Two legs of a motion platform meet under its top frame. One block carries the forks of both. Datum: the middle of its upper face, x along the pair, y towards the machine's centre.

- Above is a flat steel pad with clearance holes for four M8 screws at x ±12, y ±14 mm, and holes for two 6 mm dowels at x ±30, y 15 mm.
- The joint centres lie at x ±52 mm, 56 mm below the face. Each fork's shank rises from there, leaning 20° towards the middle.
- A shank is 27.96 mm thick and ends 39 mm from its joint centre, with an M8 thread in its axis and a 3 mm dowel 8.5 mm off it, along the pair and on the side away from the middle. Its lower 28 mm must stay free for the swing.
- A plate hangs down at y −31 mm.
- Each leg pushes or pulls with 5.1 kN at peak.
- 150 a year.

The two seats set the joints' places, so the block is milled from solid C45 and blackened. It is squared up and tapped first, then set on an angle plate for each seat.

Its size is 124 × 46 × 36 mm. That leaves 9 mm of steel on either side of a 28 mm seat and 8 mm to the hanging plate. The underside is cut square to each fork, 28 mm from the joint centre.

Each seat is 11 mm deep, so the shank's side carries the sideways thrust and its end the push. An M8 screw from above pulls the fork home through 8 mm of steel. Its head sinks into a 14 mm counterbore, below the upper face, since the pad covers it. A 3.03 mm hole takes the fork's dowel and keeps it from turning.

Four M8 threads, 16 mm deep, and two 6 mm dowel holes meet the pad. The dowels are pressed in here, so the block goes back to the same place after service.

The model, in CadQuery:

```python
"""Joint block."""

import math

import cadquery as cq

LEAD_IN = 0.5  # chamfer of bores, spigots and shaft ends
DOWEL_PLAY = 0.03  # a dowel is pressed into one piece, and its hole in the other is reamed so much larger
PITCH = {3: 0.5, 4: 0.7, 5: 0.8, 6: 1, 8: 1.25, 10: 1.5}
TAP_DRILL = {3: 2.5, 4: 3.3, 5: 4.2, 6: 5, 8: 6.8, 10: 8.5}
CLEARANCE = {3: 3.2, 4: 4.5, 5: 5.5, 6: 6.6, 8: 9}
DOWEL_DEPTH = 10
FORK_D = 28
TOP_FORK_L = 39
TOP_DOWEL = (3, 8.5, 5)
UP_GAP = 104
UP_DROP = 56
UP_LEAN = 20
BLOCK_SIZE, BLOCK_FACE, BLOCK_GRIP, BLOCK_COUNTERBORE = (124, 46, 36), 28, 8, 14
BLOCK_SCREWS = [(x, y) for x in (-12, 12) for y in (-14, 14)]
BLOCK_DOWELS, BLOCK_DOWEL_D = [(x, 15) for x in (-30, 30)], 6


def fork_seat(hand):
    """The plane at the foot of a leaning fork; its normal runs up into the block."""
    lean = math.radians(UP_LEAN)
    return cq.Plane(
        origin=(hand * UP_GAP / 2, 0, -UP_DROP),
        xDir=(hand * math.cos(lean), 0, math.sin(lean)),
        normal=(-hand * math.sin(lean), 0, math.cos(lean)),
    )


FORK_SEATS = [fork_seat(hand) for hand in (1, -1)]
BLOCK_THREAD_L = 16

length, width, height = BLOCK_SIZE
block = cq.Workplane("XY").rect(length, width).extrude(-height)

for seat in FORK_SEATS:
    face = cq.Workplane(seat).workplane(offset=BLOCK_FACE)
    fork_end = cq.Workplane(seat).workplane(offset=TOP_FORK_L)
    screw_seat = cq.Workplane(seat).workplane(offset=TOP_FORK_L + BLOCK_GRIP)

    # leaning face, and the fork's bore in it
    block = block.cut(face.rect(2 * length, 2 * length).extrude(-length))
    block = block.cut(face.circle(FORK_D / 2).extrude(TOP_FORK_L - BLOCK_FACE))
    bore_edge = cq.selectors.NearestToPointSelector(face.plane.origin.toTuple())
    block = block.edges(bore_edge).chamfer(LEAD_IN)

    # screw, dowel and counterbore
    block = block.cut(face.circle(CLEARANCE[8] / 2).extrude(UP_DROP))
    block = block.cut(
        fork_end.moveTo(TOP_DOWEL[1], 0).circle((TOP_DOWEL[0] + DOWEL_PLAY) / 2).extrude(TOP_DOWEL[2] + 1)
    )
    block = block.cut(screw_seat.circle(BLOCK_COUNTERBORE / 2).extrude(UP_DROP))

# dowel holes in the top
block = block.cut(
    cq.Workplane("XY").pushPoints(BLOCK_DOWELS).circle(BLOCK_DOWEL_D / 2).extrude(-(DOWEL_DEPTH + 2))
)
block = block.faces(">Z").edges("%CIRCLE").chamfer(LEAD_IN)

# blind threads, drilled three pitches deeper
screws = cq.Workplane("XY").pushPoints(BLOCK_SCREWS)
block = block.cut(screws.circle(8 / 2).extrude(-BLOCK_THREAD_L))
screws = cq.Workplane("XY").pushPoints(BLOCK_SCREWS)
block = block.cut(screws.circle(TAP_DRILL[8] / 2).extrude(-(BLOCK_THREAD_L + 3 * PITCH[8])))

result = block
```
